This body passes a table's thrust (10 kN, 55 kN in a crash) from a ball screw to its carriage. Datums: flange's outer face, z = 0; grease nipple (M8x1, in the rim) at 0°.

- Carriage: 63 mm bore, g6 fit; flange 93 across, 14 thick, 70 over flats; eight M8 on a 78 circle, 15° and 45° either side of 0° and 180°.
- Balls: 6.352 mm on a 41.6 circle, right-hand, lead 10, 45° contact, crossing 0° at z = 10. The shaft is 40 mm.
- Six return inserts, entering through the bore: 17.8 wide, 18.3 over crush ribs, round back of 32 centred 12.5 off axis. First at z = 31.67, 240°; each next 13.33 and 120° on.
- A wiper in each end, 50.8 x 4, pegged at mid-thickness by M3 screws at 90° and 270°.

Maximum length 145. Hardened tracks can't be ground here. 3,000 yearly.

The track must end up hard without being ground, so the body is turned from tempered 31CrMoV9, its track is cut, and then it is nitrided. With no quench, the track keeps its lead and roundness. The barrel and the flange's seat are ground afterwards, with a relief where they meet.

The track is a Gothic arch of 0.53 ball diameters. A 43 mm bore clears the shaft by 1.5 mm all round. Each insert gets a blind pocket, 32 mm in diameter and 18 wide, as a keyseat cutter leaves it. The pocket grips the ribs by 0.3 mm, and 3.0 mm of wall remains behind it, so the barrel stays unbroken there.

The body is 130 mm long. Wiper recesses are 51 mm across and 5.5 deep, which sinks each wiper 1.5 mm below the end face. A 3 mm grease way at z = 8.5 starts inside the nipple's port, passes 1.5 mm behind the recess and opens into the track.

The part in FreeCAD (millimetres):

```python
"""Nut body."""

from math import asin, atan, cos, degrees, pi, radians, sin

import FreeCAD as App
import Part
from FreeCAD import Vector

LEAD = 10
BALL_D = 6.35
BALL_CIRCLE_R = 20.8
ARCH_R = 0.53 * BALL_D
CONTACT_ANGLE = 45
ARCH_OFFSET = (ARCH_R - BALL_D / 2) * sin(radians(CONTACT_ANGLE))
LEAD_ANGLE = degrees(atan(LEAD / (2 * pi * BALL_CIRCLE_R)))
ARCH_END, LIP_L = 62.5, 3  # beyond this angle from its root the nut's flank goes on straight
CHAMFER = 1
RELIEF_W, RELIEF_DEPTH = 2.5, 0.3
NUT_L = 130
BARREL_D, BARREL_PLAY = 63, 0.01  # g6: an h6 band that begins this far under the housing's size
FLANGE_D, FLANGE_T, FLANGE_FLATS = 93, 14, 70
BOLT_CIRCLE_D, BOLT_HOLE_D = 78, 9
BOLT_ANGLES = [side + a for side in (0, 180) for a in (-45, -15, 15, 45)]
EDGE_BREAK = 0.5
BORE_D = 43
TRACK_Z = 10  # where the track passes under the grease port
RECESS_D = 51
RECESS_DEPTH = 5.5
PORT_X, PORT_Z = 46, FLANGE_T / 2  # seat of the grease nipple
PORT_THREAD = 8
PORT_THREAD_L = 10
PORT_DRILL_D = 7
PORT_DRILL_L = 13
GREASE_WAY_D, GREASE_WAY_Z = 3, 8.5  # past the wiper's recess into the track
ROOT_CLEARANCE = 0.01  # keeps the grease way's top just under the sharp root of the track
CIRCUITS = 6
RETURN_STEP = LEAD * 4 / 3  # each a third of a turn on from the last
FIRST_RETURN_Z = (NUT_L - (CIRCUITS - 1) * RETURN_STEP) / 2
POCKET_D, POCKET_OFFSET, POCKET_W = 32, 12.5, 18  # blind seat left by a keyseat cutter
WIPER_T = 4
WIPER_ZS = [RECESS_DEPTH - WIPER_T / 2, NUT_L - RECESS_DEPTH + WIPER_T / 2]
SET_SCREW_D = 3
X, Y, Z = Vector(1, 0, 0), Vector(0, 1, 0), Vector(0, 0, 1)
ACROSS_TRACK = App.Placement(Vector(), App.Rotation(X, 90 + LEAD_ANGLE))


def on_track(z, shift=0):
    """The place on the nut's axis at z whose x points at the track; shifted by half a lead, at the land."""
    return App.Placement(Vector(0, 0, z), App.Rotation(Z, 360 * (z - TRACK_Z - shift) / LEAD % 360))


RETURN_PLACES = [on_track(FIRST_RETURN_Z + k * RETURN_STEP, LEAD / 2) for k in range(CIRCUITS)]


def nut_groove(gap=0):
    """The section of the nut's groove, less a gap all round; x points outward."""
    r = ARCH_R - gap
    root, end = asin(ARCH_OFFSET / r), radians(ARCH_END)
    centre = Vector(BALL_CIRCLE_R - ARCH_OFFSET, -ARCH_OFFSET, 0)
    p_root, p_mid, p_end = [centre + Vector(r * cos(a), r * sin(a), 0) for a in (root, (root + end) / 2, end)]
    lip = p_end + Vector(-sin(end), cos(end), 0) * LIP_L
    m_mid, m_end, m_lip = [Vector(p.x, -p.y, 0) for p in (p_mid, p_end, lip)]
    return Part.Wire([
        Part.LineSegment(lip, p_end).toShape(),
        Part.Arc(p_end, p_mid, p_root).toShape(),
        Part.Arc(p_root, m_mid, m_end).toShape(),
        Part.LineSegment(m_end, m_lip).toShape(),
        Part.LineSegment(m_lip, lip).toShape(),
    ])


def track(section, turns):
    """A groove of whole turns, from +x at z = 0."""
    edges = []
    for k in range(turns):
        edges += Part.makeHelix(LEAD, LEAD, BALL_CIRCLE_R).translated(Vector(0, 0, k * LEAD)).Edges
    path = Part.Wire(edges)
    return path.makePipeShell([section.transformed(ACROSS_TRACK.toMatrix())], True, True)


def seat(d, shoulder, end, stock):
    """Outline (r, z) of a ground seat, from the relief at its shoulder to its chamfered end."""
    way, r = (1 if end > shoulder else -1), d / 2
    return [(r - RELIEF_DEPTH, shoulder + way * stock), (r - RELIEF_DEPTH, shoulder + way * RELIEF_W / 2),
            (r + stock, shoulder + way * RELIEF_W / 2 * (2 + stock / RELIEF_DEPTH)),
            (r + stock, end - way * (CHAMFER + stock)), (r - CHAMFER, end)]


def nut_outline(stock=0):
    """The nut's outline (r, z), with grinding stock on the barrel and the flange's seating face."""
    rim = FLANGE_D / 2
    return [(rim - EDGE_BREAK, 0), (rim, EDGE_BREAK), (rim, FLANGE_T - EDGE_BREAK), (rim - EDGE_BREAK - stock, FLANGE_T + stock),
            *seat(BARREL_D - BARREL_PLAY, FLANGE_T, NUT_L, stock)]


groove = track(nut_groove(), NUT_L // LEAD + 1)  # runs out half a lead beyond each end of the nut

outline = [(0, 0), *nut_outline(), (0, NUT_L), (0, 0)]
profile = Part.Face(Part.makePolygon([Vector(r, 0, z) for r, z in outline]))
nut = profile.revolve(Vector(), Z, 360)

# the flange's flats and the nipple's seat
nut = nut.common(Part.makeBox(2 * FLANGE_D, FLANGE_FLATS, NUT_L, Vector(PORT_X - 2 * FLANGE_D, -FLANGE_FLATS / 2, 0)))

nut = nut.cut([
    Part.makeCylinder(RECESS_D / 2, RECESS_DEPTH),
    Part.makeCylinder(RECESS_D / 2, RECESS_DEPTH, Vector(0, 0, NUT_L), -Z),
])
recess_corners = [e for e in nut.Edges
                  if isinstance(e.Curve, Part.Circle)
                  and abs(e.Curve.Radius - RECESS_D / 2) < 1e-6
                  and 1 < e.CenterOfMass.z < NUT_L - 1]
nut = nut.makeFillet(EDGE_BREAK, recess_corners)

nut = nut.cut(Part.makeCylinder(BORE_D / 2, NUT_L, Vector(0, 0, NUT_L), -Z))
nut = nut.cut(groove.transformed(on_track(-LEAD / 2).toMatrix()))

pocket = Part.makeCylinder(POCKET_D / 2, POCKET_W, Vector(POCKET_OFFSET, 0, POCKET_W / 2), -Z)
nut = nut.cut([pocket.transformed(place.toMatrix()) for place in RETURN_PLACES])

nut = nut.cut([
    Part.makeCylinder(BOLT_HOLE_D / 2, FLANGE_T, App.Rotation(Z, a).multVec(Vector(BOLT_CIRCLE_D / 2, 0, FLANGE_T)), -Z)
    for a in BOLT_ANGLES
])

port = Vector(PORT_X, 0, PORT_Z)
nut = nut.cut(Part.makeCylinder(PORT_THREAD / 2, PORT_THREAD_L, port, -X))
nut = nut.cut(Part.makeCylinder(PORT_DRILL_D / 2, PORT_DRILL_L, port, -X))
nut = nut.cut(Part.makeCylinder(GREASE_WAY_D / 2, PORT_X, Vector(PORT_X, 0, GREASE_WAY_Z - ROOT_CLEARANCE), -X))

nut = nut.cut([
    Part.makeCylinder(SET_SCREW_D / 2, FLANGE_FLATS, Vector(0, FLANGE_FLATS / 2, z), -Y)
    for z in WIPER_ZS
])

result = nut
Part.show(result)
```
